Sixty times a year a milled belt case needs its open side closed, to keep fingers and glue mist off a turning belt stage. Measured from the large pulley's axis, the case's rim runs from -44 to 113.3 along and 44 either side across, with outer corners of radius 6. Blind M3 threads lie at -39.5 and 108.8 along, ±39.5 across. The rim stands 32 mm above the case's mounting face, and the highest turning part reaches 30. The lid comes off whenever the belt is tensioned or changed, and it carries no load beyond a hand leaning on it.

Only 2 mm separates the rim from the motor pulley's flange, so the lid must stay flat and have nothing on its inner side. A plain plate does that. I use 2 mm 5052-H32, laser cut and black anodised.

Its outline is the rim's own, 157.3 × 88 with 6 mm corners, so no edge stands proud to catch a sleeve or hold glue. Four 3.4 mm holes take M3 screws into the corner threads, and removing four screws opens the whole belt stage.

A folded or moulded cap would add depth and tooling without closing the case any better. The part has no bends and no threads, so it needs only cutting, tumbling and anodising.

The part in FreeCAD (millimetres):

```python
"""Y case lid."""

import math

import FreeCAD as App
import Part
from FreeCAD import Vector

CLEAR = {3: 3.4}
HTD5 = {"pitch": 5}
Y_STAGE = {"form": HTD5, "small": 16, "large": 48, "teeth": 65, "width": 88, "reach": 35}
CASE_R = 6
CASE_EDGE = 4.5
LID_T = 2


def both(value, middle=0):
    return middle - value, middle + value


def pitch_radius(form, teeth):
    return form["pitch"] * teeth / (2 * math.pi)


def centres(stage):
    """The distance between the pulleys at which the stage's belt is taut."""
    large, small = pitch_radius(stage["form"], stage["large"]), pitch_radius(stage["form"], stage["small"])
    lean = 0
    for _ in range(30):
        run = stage["teeth"] * stage["form"]["pitch"] / 2 - math.pi / 2 * (large + small) - lean * (large - small)
        lean = math.atan2(large - small, run)
    return round(run / math.cos(lean), 2)


def lid_holes(stage, z):
    xs = (CASE_EDGE - stage["width"] / 2, centres(stage) + stage["reach"] - CASE_EDGE)
    ys = both(stage["width"] / 2 - CASE_EDGE)
    return [Vector(x, y, z) for x in xs for y in ys]


stage = Y_STAGE
width = stage["width"]
length = width / 2 + centres(stage) + stage["reach"]

lid = Part.makeBox(length, width, LID_T, Vector(-width / 2, -width / 2, 0))
corners = [e for e in lid.Edges if e.BoundBox.ZLength > LID_T / 2]
lid = lid.makeFillet(CASE_R, corners)
lid = lid.cut([Part.makeCylinder(CLEAR[3] / 2, LID_T, p) for p in lid_holes(stage, 0)])

result = lid
Part.show(result)
```
